- Holds three battery packs up against the underside of a robot's lid while it walks.
- Packs: each 150 x 75 x 45 mm and 950 g, side by side across their 75 mm width, so 150 x 225 mm together. Their edges are rounded to 4 mm, and a lead up to 8 mm thick leaves the middle of one 75 x 45 mm end of each.
- A foam strip lies between packs and lid; it should be squeezed from 5 to 3.5 mm.
- Datum: the middle of the packs, on the lid's underside. Four M4 screws come down through the lid at ±40 mm along the packs' length and ±127.7 mm across the row.
- The packs must not slide either way, and air must reach each one.
- They come out for service, with the lid off and upside down.
- One a year.

The packs weigh 28 N together, so thin sheet will do, and at one a year a laser and a press brake make it without tooling. I use 1.5 mm 5052-H32, which bends well at a 2 mm inside radius.

The section is a hat. Its floor lies 48.5 mm below the lid: 45 for the packs and 3.5 for the squeezed foam. The side walls are 225.4 mm apart inside, 0.4 mm over the row. Two lips, 16 mm high and 190 mm long, stop the packs sliding the other way, with 150.4 mm between them.

The 24 mm flanges carry clinch nuts in 5.4 mm holes, so the screws go in from above with no loose nut. A 56 mm hole under each pack lets air in. The hat itself is 110 mm wide; only the floor widens to reach the lips.

The part in FreeCAD (millimetres):

```python
"""Battery strap."""

import FreeCAD as App
import Part
from FreeCAD import Vector
from math import sin, tan

BEND_R = 2
CAGE_T = 1.5
PACK, PACKS = (150, 75, 45), 3
FOAM_GAP = 3.5
STRAP_W, STRAP_FLANGE, STRAP_SCREWS = 110, 24, (-40, 40)
LIP_W, LIP_H = 190, 16  # turned up at both ends of the packs
STRAP_SPAN = PACKS * PACK[1] + 0.4
STRAP_SCREW_Y = STRAP_SPAN / 2 + 15
CLINCH_D = 5.4


def drilled(places, d, depth):
    return [Part.makeCylinder(d / 2, depth, place, Vector(0, 0, -1)) for place in places]


def rounded_outline(points):
    """A face through corners (point, radius); the last corner is sharp."""
    edges = []
    last = points[-1][0]
    for i, (point, radius) in enumerate(points):
        if not radius:
            edges.append(Part.LineSegment(last, point).toShape())
            last = point
            continue
        back = (points[i - 1][0] - point).normalize()
        on = (points[i + 1][0] - point).normalize()
        half = back.getAngle(on) / 2
        start = point + back * (radius / tan(half))
        middle = point + (back + on).normalize() * (radius / sin(half) - radius)
        end = point + on * (radius / tan(half))
        edges.append(Part.LineSegment(last, start).toShape())
        edges.append(Part.Arc(start, middle, end).toShape())
        last = end
    return Part.Face(Part.Wire(edges))


STRAP_PLACES = [Vector(x, s * STRAP_SCREW_Y, 0) for x in STRAP_SCREWS for s in (-1, 1)]


def bent_strip(line, thickness, normal):
    """The section of a bent sheet: one face runs along the line, and the metal lies to its right."""
    ways = [(b - a).normalize() for a, b in zip(line, line[1:])]
    near, far = [], []
    for point, before, after in zip(line, [ways[0], *ways], [*ways, ways[-1]]):
        out = (before + after).cross(normal) * (thickness / (1 + before.dot(after)))
        turn = before.cross(after).dot(normal)
        if abs(turn) < 1e-6:
            radii = (0, 0)
        elif turn > 0:
            radii = (BEND_R, BEND_R + thickness)
        else:
            radii = (BEND_R + thickness, BEND_R)
        near.append((point, radii[0]))
        far.append((point + out, radii[1]))
    return rounded_outline(near + far[::-1])


STRAP_DEEP = PACK[2] + FOAM_GAP
STRAP_LINE = [Vector(0, y, z) for y, z in (
    (-STRAP_SPAN / 2 - STRAP_FLANGE, 0), (-STRAP_SPAN / 2, 0), (-STRAP_SPAN / 2, -STRAP_DEEP),
    (STRAP_SPAN / 2, -STRAP_DEEP), (STRAP_SPAN / 2, 0), (STRAP_SPAN / 2 + STRAP_FLANGE, 0))]
LIP_LINE = [Vector(s * (PACK[0] / 2 + 0.2), 0, z - STRAP_DEEP) for s, z in ((-1, LIP_H), (-1, 0), (1, 0), (1, LIP_H))]
STRAP_HOLES = [*drilled(STRAP_PLACES, CLINCH_D, CAGE_T),
               *drilled([Vector(0, PACK[1] * (i - (PACKS - 1) / 2), -STRAP_DEEP) for i in range(PACKS)], 56, CAGE_T)]  # air reaches each pack


def bent_sheet(line, thickness, normal, width):
    section = bent_strip(line, thickness, normal)
    return section.translated(normal * (-width / 2)).extrude(normal * width)


strap = bent_sheet(STRAP_LINE, CAGE_T, Vector(1, 0, 0), STRAP_W)
lips = bent_sheet(LIP_LINE, CAGE_T, Vector(0, -1, 0), LIP_W)
strap = strap.fuse(lips).removeSplitter()
strap = strap.cut(STRAP_HOLES).removeSplitter()

result = strap
Part.show(result)
```
